Inside a small toy's gearbox, one double gear passes the motor's drive on to the main shaft. Heights are from the fixed boss that it stands on.

- It turns on a fixed, upright 2 mm steel pin at about 1,320 rpm, greased once.
- Input: a 10-tooth acetal pinion, module 0.5, 20° pressure angle, shifted +0.3, 10.5 mm away. Its teeth end at 3.5 mm; above them is a hub of 3.3 mm radius, and from 11.2 mm up a disc of 7.7 mm radius.
- Output: a 64-tooth acetal gear, same module, shifted -0.3, 20 mm away, with teeth from 7.25 to 10.25 mm. Below it a ring of 14 mm radius comes down to 3.4 mm.
- A cover boss limits it at 11.45 mm.
- With the motor stalled it carries 24 mN m.
- Yearly need: 200,000.

The centre distances settle the teeth: 32 for the input wheel and 16 for the output pinion, shifted -0.3 and +0.3 to suit their mates. Both mates are acetal, so this gear is PA6; unlike plastics wear each other less.

The wheel is 2.5 mm thick and ends 2.55 mm above the boss, under both the input's hub and the output's ring. The small pinion runs all the way from the wheel up to the top of the output gear. At stall its teeth carry 24/4 = 6 N over 3 mm of face, about 11 MPa at the root, which PA6 bears easily.

A 1 mm boss on top brings the overall length to 11.2 mm and leaves 0.25 mm of end float. The bore is 2.15 mm at its narrowest and opens slightly toward both ends, because two core pins meet inside it. Lead-ins at both ends help the gear onto its pin.

CAD program (build123d, mm):

```python
"""Middle gear. It turns about z; the top of the fixed boss under it lies at z = 19.25."""

import math
from build123d import *

DRAFT = 0.7
BOSS_D = 4.4
MODULE = 0.5
PRESSURE = 20
BACKLASH = 0.1
PINION_SHIFT = 0.3
WHEEL_TEETH = 32
MIDDLE_TEETH = 16
RUN_D = 2.15
WHEEL_Z = (19.3, 21.8)
CAM_Z = (26.5, 29.5)
MIDDLE_TOP = 30.5
GEAR_WAIST = 25


def post(x, y, root, end, d, draft=DRAFT):
    """A round post or cored hole, d across at its end and wider toward its root."""
    return Solid.make_cone(d / 2 + abs(end - root) * math.tan(math.radians(draft)), d / 2, abs(end - root), Plane((x, y, root), z_dir=(0, 0, end - root)))


def involute(angle):
    return math.tan(angle) - angle


def tooth_half(teeth, shift, radius):
    """Half the angle that a spur tooth takes up at a radius, without backlash."""
    pressure, base = math.radians(PRESSURE), MODULE * teeth / 2 * math.cos(math.radians(PRESSURE))
    return (math.pi / 2 + 2 * shift * math.tan(pressure)) / teeth + involute(pressure) - involute(math.acos(min(base / radius, 1)))


def spur(teeth, low, high, shift=0):
    """An involute spur gear with a tooth along +x."""
    pitch = MODULE * teeth / 2
    root, tip = pitch + MODULE * (shift - 1.25), pitch + MODULE * (shift + (0.9 if shift > 0 else 1))
    start = max(root, pitch * math.cos(math.radians(PRESSURE)))
    radii, edges = [start + (tip - start) * f for f in (0, 0.25, 0.6, 1)], []
    at = lambda r, k, way: Vector(r, 0, low).rotate(Axis.Z, 360 * k / teeth + way * math.degrees(tooth_half(teeth, shift, r) - BACKLASH / 4 / pitch))
    for k in range(teeth):
        edges += [Edge.make_spline([at(r, k, way) for r in radii]) for way in (-1, 1)]
        edges += [Edge.make_line(at(tip, k, -1), at(tip, k, 1)), Edge.make_line(at(root, k, 1), at(root, k + 1, -1))]
        edges += [Edge.make_line(at(root, k, way), at(start, k, way)) for way in (-1, 1) if start > root]
    return Solid.extrude(Face(Wire.combine(edges, 1e-6)[0]), (0, 0, high - low))


def bore(low, high, d, waist=None):
    """A shaft's bore with a lead-in at both ends; a long one is drafted both ways from the waist where its core pins meet."""
    lead = 0.25
    a, b = (d / 2 + (abs(z - waist) * math.tan(math.radians(DRAFT)) if waist else 0) for z in (low, high))
    profile = [(0, low), (a + lead, low), (a, low + lead), *([(d / 2, waist)] if waist else []), (b, high - lead), (b + lead, high), (0, high)]
    return Solid.revolve(Face(Wire.make_polygon([(r, 0, z) for r, z in profile])), 360, Axis.Z)


with BuildPart() as gear:
    add(spur(WHEEL_TEETH, *WHEEL_Z, -PINION_SHIFT))
    add(spur(MIDDLE_TEETH, WHEEL_Z[1], CAM_Z[1], PINION_SHIFT))
    add(post(0, 0, CAM_Z[1], MIDDLE_TOP, BOSS_D))
    add(bore(WHEEL_Z[0], MIDDLE_TOP, RUN_D, GEAR_WAIST), mode=Mode.SUBTRACT)

result = gear.part
```
